In a robot joint, a magnetic disc has to turn with the output, close over a sensor. This part holds the disc on the end of a slowly turning cable tube.

All heights are above the sensor board's upper face, in mm.

- Tube: Ø16.99 outside, Ø14 inside, ending at 19.
- Disc: Ø45 outside, Ø26 inside, 1.2 thick, glued on. Its lower face must run at 1.3, adjustable at assembly.
- A fixed circuit board lies from 6 to 7.6, with a Ø27 hole in its middle.
- A fixed rubber wire grip begins at 22.9.
- The fastening must be reachable with the circuit board's room still empty, and must allow removal.
- Wires leave the tube here and twist as the joint turns, so they must not meet a sharp edge.
- 600 a year.

The disc's height has to be set with a feeler, so the hub slides on the tube and is then fixed by two M3 set screws at 90° to each other. A press fit could be neither set nor taken off. The piece is turned from 6061 bar, with a Ø17.02 bore.

At the bottom, a Ø25.94 pilot centres the disc under a thin Ø45 rim, to which it is glued. The rim ends at 3.7 mm, 2.3 mm below the circuit board.

Above it, a Ø25 neck passes the board's Ø27 hole with 1 mm all round. The neck's 4 mm wall gives the set screws their thread. They sit at 16.5 mm, above the board's level.

The top closes in to Ø14 over the tube's end, and its inner edge is rounded to 2 mm. The wires then bend over this edge and not over the tube's thin rim. The lower inner edge of this lip, at 19.5 mm, is level with the tube's bore, where a wire could rub on it. A 0.3 mm chamfer therefore breaks this edge too. The hub ends at 22 mm, just under the wire grip.

The part in OpenSCAD (millimetres):

```openscad
/*
Large output hub.

Carries the output's encoder disc, and rounds the tube's mouth for the wires. It is set to the air gap with a feeler.

The sensor board's upper face is at z = 63.
*/

$fn = 96;
eps = 0.01;

BOND = 0.03;  // glue line

tube_bearing_size = [17, 23, 4];
tube_r = 9;
tube_wall = 2;
brake_rear = 52;
disc_r = [13, 22.5];  // encoder disc
neck_r = 12.5;
neck_screw = 79.5;

SPACERS = [10, 6];
ENCODER_BOARD_T = 1;
MAGNET_T = 1.2;
SENSOR_H = 1.3;  // a sensor with its air gap of 0.4
HUB_SCREWS = [[3, 6], [3, 3]];

tube_seat_r = tube_bearing_size[0] / 2;  // The cable tube's turned ends.
encoder_z = brake_rear + SPACERS[0];
magnet_z = encoder_z + ENCODER_BOARD_T + SENSOR_H;  // The underside of the output's disc, above the encoder board.
tube_bore = 2 * (tube_r - tube_wall);

module output_hub_section() {
    pilot = disc_r[0] - BOND;
    rim = disc_r[1];
    low = magnet_z;
    bore = tube_seat_r + 0.01;
    mouth = tube_bore / 2;
    disc = low + MAGNET_T;
    lip = neck_screw + 3;
    top = neck_screw + 5.5;
    chamfer = 0.3;
    neck_chamfer = 0.5;
    round = 2;

    polygon(concat(
        [
            [bore, low + chamfer],
            [bore + chamfer, low],
            [pilot - chamfer, low],
            [pilot, low + chamfer],
            [pilot, disc],
            [rim, disc],
            [rim, disc + 1.2],
            [neck_r, disc + 1.2],
            [neck_r, top - neck_chamfer],
            [neck_r - neck_chamfer, top]
        ],
        [for (i = [0:24]) let (a = 90 + 90 * i / 24)
            [mouth + round + round * cos(a), top - round + round * sin(a)]],
        [
            [mouth, lip + chamfer],
            [mouth + chamfer, lip],
            [bore, lip]
        ]
    ));
}

module output_hub_holes() {
    depth = neck_r - tube_seat_r + 1;
    for (k = [0:1])
        rotate([0, 0, 360 * (k + 0.5) / 4])
            translate([neck_r - depth, 0, neck_screw])
                rotate([0, 90, 0])
                    cylinder(d = HUB_SCREWS[1][0], h = depth + eps);
}

module output_hub() {
    difference() {
        rotate_extrude() output_hub_section();
        output_hub_holes();
    }
}

output_hub();
```
